This is the track of a portable plate cutter: a 400 mm long carriage travels 2,500 mm along it between 30 mm buffers, and 300 are needed a year. Measured from its middle plane and its foot, it holds two 10 mm hardened shafts at ±148.8 mm, 103 high, whose outer sides the carriage's V-wheels grip with rims reaching in to 150.9 mm; a 15 x 15 mm rack stands on its 110 mm high deck, its M5 screws 104 mm left of the middle, its back 6.5 mm further left and its teeth facing inward. The carriage's overhang brings 180 N m of overturning moment, the drive pushes with up to 540 N, M8 T-bolts hold the track to a table, each end takes a plate with a buffer, and the carriage's skirt passes 118 mm above the foot amid slag and dust.

Travel, carriage and buffers add up to 2,960 mm, so the rail is 3,000 long. A constant section with slots and pockets calls for an extrusion, in 6063-T6, sawn to length.

The shaft pockets are open at the sides and their lips are rolled onto the shafts, which then stand 3.8 mm proud for the wheels. The program draws the lips as rolled, with a mouth of 9.7 mm; the die must leave it a little over 10 mm wide, so that the shafts can be laid in. A ridge 4 mm above the deck leaves 6 mm of metal over each pocket instead of 2.

Walls are 3.4 mm. Zigzag webs join the deck to a raised underside and form closed cells, which resist the twist of the overhang. The underside is open between two 25 mm feet, each with a T-slot for the hold-down bolts.

The rack's screws go into slot nuts, so the deck needs no drilling. A rib 1.5 mm high backs the rack against the pinion's separating force and keeps it parallel to the left shaft. Five screw ports are part of the section; only their ends are tapped, M6 and 15 deep.

The part in CadQuery (millimetres):

```python
"""Rail. x runs from its middle plane and y up from its foot, also for the heights named Z; its length runs along z."""

import math

import cadquery as cq

RAIL_L = 3000
RAIL_W = 300
DECK = 110  # height of the rail's deck
RAIL_WALL = 3.4
RIDGE_W, RIDGE_H = 13, 4
ARCH_Z, ARCH_X, FOOT_W, FOOT_H = 70, 88, 25, 14.4  # hollow underside between the two feet
DECK_WEBS = (0, 30, 59)  # x of the knots of the zigzag webs
DECK_SLOT_X = 104
SIDE_SLOT_Z = 52  # takes splice plates on longer tracks
FOOT_SLOT_X = 137  # takes the M8 x 45 T-bolts that hold the rail down
DECK_SLOT = (6.2, 3, 12, 11.2)  # mouth, lip, width, depth: groove 6 for M5 slot nuts
BOLT_SLOT = (8.4, 4, 16, 11)  # for M8 T-bolts
RAIL_PORTS = [(126, DECK - 8), (134, 18.5), (0, DECK - 10)]  # M6 screw ports; the middle one takes the buffer's force
PORT_D = 5
THREAD_D, THREAD_L = 6, 15  # threads in both ends of the ports
SHAFT_D = 10
SHAFT_SUNK = 1.2  # the shaft's middle lies this far inside the lips
RAIL_SHAFT_X = RAIL_W / 2 - SHAFT_SUNK
RAIL_SHAFT_Z = DECK - 7
RACK_BACK = 6.5  # from the screws to the rack's back
RACK_SHOULDER = (3, 1.5)  # the rail's rack is pushed against this rib as it is screwed down, so that it runs true to the left shaft


def inner_line(points, t):
    """The line that runs t to the right of a line of corners."""
    ways = [(cq.Vector(*b) - cq.Vector(*a)).normalized() for a, b in zip(points, points[1:])]
    sides = [cq.Vector(w.y, -w.x) for w in ways]
    shifts = [(a + b) / (1 + a.dot(b)) for a, b in zip([sides[0], *sides], [*sides, sides[-1]])]
    return [(p[0] + t * s.x, p[1] + t * s.y) for p, s in zip(points, shifts)]


def tee_slot(size, at, angle):
    """A T-slot that opens at a point, toward y as turned by the angle, and the wall round it."""
    mouth, lip, width, depth = size
    place = cq.Workplane("XY", origin=(*at, 0)).transformed(rotate=(0, 0, angle))
    half = [(mouth / 2, 1), (mouth / 2, -lip), (width / 2, -lip), (width / 2, -depth)]
    side, floor = width / 2 + RAIL_WALL, -depth - RAIL_WALL
    slot = place.polyline([*half, *[(-x, y) for x, y in half[::-1]]]).close().extrude(RAIL_L)
    wall = place.polyline([(-side, 0), (-side, floor), (side, floor), (side, 0)]).close().extrude(RAIL_L)
    return slot, wall


RAIL_SHAPE = [(0, DECK), (RAIL_W / 2 - RIDGE_W, DECK), (RAIL_W / 2 - RIDGE_W, DECK + RIDGE_H), (RAIL_W / 2, DECK + RIDGE_H), (RAIL_W / 2, 0),
              (RAIL_W / 2 - FOOT_W, 0), (RAIL_W / 2 - FOOT_W, FOOT_H), (ARCH_X, ARCH_Z), (0, ARCH_Z)]
RAIL_SCREWS = sorted({(s * x, z) for s in (-1, 1) for x, z in RAIL_PORTS})


def half_rail():
    """The rail's right half, up to its middle plane."""
    slots = [tee_slot(DECK_SLOT, (DECK_SLOT_X, DECK), 0), tee_slot(BOLT_SLOT, (RAIL_W / 2, SIDE_SLOT_Z), -90), tee_slot(BOLT_SLOT, (FOOT_SLOT_X, 0), 180)]
    high, low = DECK - RAIL_WALL / 2, ARCH_Z + RAIL_WALL / 2
    knots = [(x, low if k % 2 else high) for k, x in enumerate((*DECK_WEBS, ARCH_X))]
    webs = [*zip(knots, knots[1:]), (knots[-1], (DECK_SLOT_X - 4, DECK - 13)), (knots[-1], (RAIL_W / 2 - 13, SIDE_SLOT_Z + 8))]

    shape = cq.Workplane("XY").polyline(RAIL_SHAPE).close().extrude(RAIL_L)
    hollow = (
        cq.Workplane("XY")
        .polyline(inner_line([*RAIL_SHAPE[:1], (RAIL_W / 2, DECK), *RAIL_SHAPE[4:]], RAIL_WALL))
        .close()
        .extrude(RAIL_L)
    )
    half = shape.cut(hollow)
    for _, wall in slots:
        half = half.union(wall)
    web_t = RAIL_WALL - 0.2
    for a, b in webs:
        angle = math.degrees(math.atan2(b[1] - a[1], b[0] - a[0]))
        half = half.union(
            cq.Workplane("XY")
            .center((a[0] + b[0]) / 2, (a[1] + b[1]) / 2)
            .slot2D(math.dist(a, b) + web_t, web_t, angle)
            .extrude(RAIL_L)
        )
    half = half.union(cq.Workplane("XY").center(RAIL_SHAFT_X, RAIL_SHAFT_Z).circle(SHAFT_D / 2 + RAIL_WALL).extrude(RAIL_L))
    for port in RAIL_PORTS:
        half = half.union(cq.Workplane("XY").center(*port).circle(PORT_D / 2 + RAIL_WALL).extrude(RAIL_L))
    half = half.intersect(shape)
    for slot, _ in slots:
        half = half.cut(slot)

    corners = [
        half.edges("|Z").edges(cq.selectors.NearestToPointSelector((*p, RAIL_L / 2))).val()
        for p in RAIL_SHAPE[1:-1]
    ]
    half = half.newObject(corners).fillet(1)

    half = half.cut(cq.Workplane("XY").center(RAIL_SHAFT_X, RAIL_SHAFT_Z).circle(SHAFT_D / 2).extrude(RAIL_L))
    for (x, y), way in zip(RAIL_PORTS, (-1, 1, -1)):  # each port opens into the hollow
        half = half.cut(cq.Workplane("XY").center(x, y).circle(PORT_D / 2).extrude(RAIL_L))
        half = half.cut(cq.Workplane("XY").center(x, y + way * 4).rect(3, 5).extrude(RAIL_L))
    return half


shoulder = (
    cq.Workplane("XY")
    .box(*RACK_SHOULDER, RAIL_L, centered=False)
    .translate((-DECK_SLOT_X - RACK_BACK - RACK_SHOULDER[0], DECK, 0))
)
threads = cq.Workplane("XY").pushPoints(RAIL_SCREWS).circle(THREAD_D / 2).extrude(THREAD_L)

rail = (
    half_rail()
    .mirror("YZ", union=True)
    .union(shoulder)
    .cut(threads)
    .cut(threads.translate((0, 0, RAIL_L - THREAD_L)))
)

result = rail
```
